A toy car's knife switch closes when a brass blade, 6.5 mm wide and 0.6 mm thick, swings down flat along a plastic wall; this part has to catch it and carry up to 0.7 A at 3 V. It is held by a 2.0 mm eyelet on a pad that stands 0.25 mm off the wall, with a cell's spring under the same 4.3 mm head. The shut blade's near edge passes 3.3 mm from the eyelet's centre, above it and 25 degrees from level. A floor lies 7.2 mm below that centre, and a stop begins 4.5 mm to one side of it, the side toward which the blade rises; the part must not turn on its eyelet. Children work the switch by hand, many times. Make 50,000 a year.

The blade is 0.6 mm thick and the pad only 0.25 mm high, so a flat plate on the pad is lifted 0.35 mm by the blade and presses it to the wall. That calls for a spring, stamped from 0.3 mm spring steel and nickel plated for contact.

There is little room for a long arm, so I wrap it round the eyelet: a disc of 4.1 mm radius with a 0.4 mm slit running 300 degrees round the eye. The outer ring hangs on the remaining 60 degrees and springs on the far side, where the blade enters. I estimate about 3 N of contact force, to be tested.

There a lip is flared up by 40 degrees to lead the blade in under it. Opposite, a tail 2.4 mm wide reaches 7.4 mm from the centre, between floor and stop. With a tail of 7.2 mm the stop holds the jaw within a few degrees, but the floor hardly does: the jaw turns 10 degrees before a rounded corner of the tail touches, and that corner, 7.26 mm from the centre, catches by only 0.06 mm, while the eye has 0.05 mm of play. At 7.4 mm the corners catch the floor by 0.26 mm, the jaw is held within 4 degrees either way, and the tail still clears the floor by 0.09 mm as fitted. The eye is 2.1 mm.

The part in CadQuery (millimetres):

```python
"""Switch jaw. A ring spring round its eye. The flared lip on +x leads the blade in under it; the tail keys it between the floor and the blade's stop.
The origin is the eye's centre on the pad; z points off the wall, and +x points up, leaning 25 degrees away from the stop."""

from math import cos, radians, sin
import cadquery as cq

EYELET_HOLE = 2.1
JAW_T, JAW_W, JAW_R = 0.3, 5.6, 4.1  # it stands on a pad, so that the blade lifts it by 0.35, against 3 N
JAW_SLIT, JAW_SLIT_R, JAW_ROOT, JAW_TAIL = 0.4, 2.75, 60.0, (7.4, 2.4)  # JAW_ROOT: degrees left whole; the tail outreaches the floor, 7.2 below the eye, so that its corners catch
JAW_FLAT = 4.2
JAW_BEND_R = 1.2
JAW_FLARE = 40.0
JAW_LIP = 1.3

flare, r = radians(JAW_FLARE), JAW_BEND_R + JAW_T


def bend(radius, angle):
    """A point of the bend, in the XZ plane."""
    return JAW_FLAT + radius * sin(angle), r - radius * cos(angle)


tail = (
    cq.Workplane("XY")
    .box(*JAW_TAIL, JAW_T, centered=(False, True, False))
    .translate((-JAW_TAIL[0], 0, 0))
    .edges("|Z and <X")
    .fillet(0.3)
)
flat = cq.Workplane("XY").box(JAW_FLAT, JAW_W, JAW_T, centered=(False, True, False))

# the slit, with round ends
c, s = cos(radians(180 - JAW_ROOT / 2)), sin(radians(180 - JAW_ROOT / 2))
w = JAW_SLIT / 2
inner, outer = JAW_SLIT_R - w, JAW_SLIT_R + w
tip = (JAW_SLIT_R * c - w * s, JAW_SLIT_R * s + w * c)
slit = (
    cq.Workplane("XY")
    .moveTo(outer * c, -outer * s)
    .threePointArc((outer, 0), (outer * c, outer * s))
    .threePointArc(tip, (inner * c, inner * s))
    .threePointArc((inner, 0), (inner * c, -inner * s))
    .threePointArc((tip[0], -tip[1]), (outer * c, -outer * s))
    .close()
    .extrude(JAW_T)
)

# the flared lip
lip = (
    cq.Workplane("XZ")
    .moveTo(JAW_FLAT, 0)
    .threePointArc(bend(r, flare / 2), bend(r, flare))
    .line(JAW_LIP * cos(flare), JAW_LIP * sin(flare))
    .line(-JAW_T * sin(flare), JAW_T * cos(flare))
    .lineTo(*bend(JAW_BEND_R, flare))
    .threePointArc(bend(JAW_BEND_R, flare / 2), (JAW_FLAT, JAW_T))
    .close()
    .extrude(JAW_W / 2, both=True)
)

result = (
    cq.Workplane("XY")
    .circle(JAW_R)
    .extrude(JAW_T)
    .union(tail)
    .union(flat)
    .cut(slit)
    .cut(cq.Workplane("XY").circle(EYELET_HOLE / 2).extrude(JAW_T))
    .union(lip)
)
```
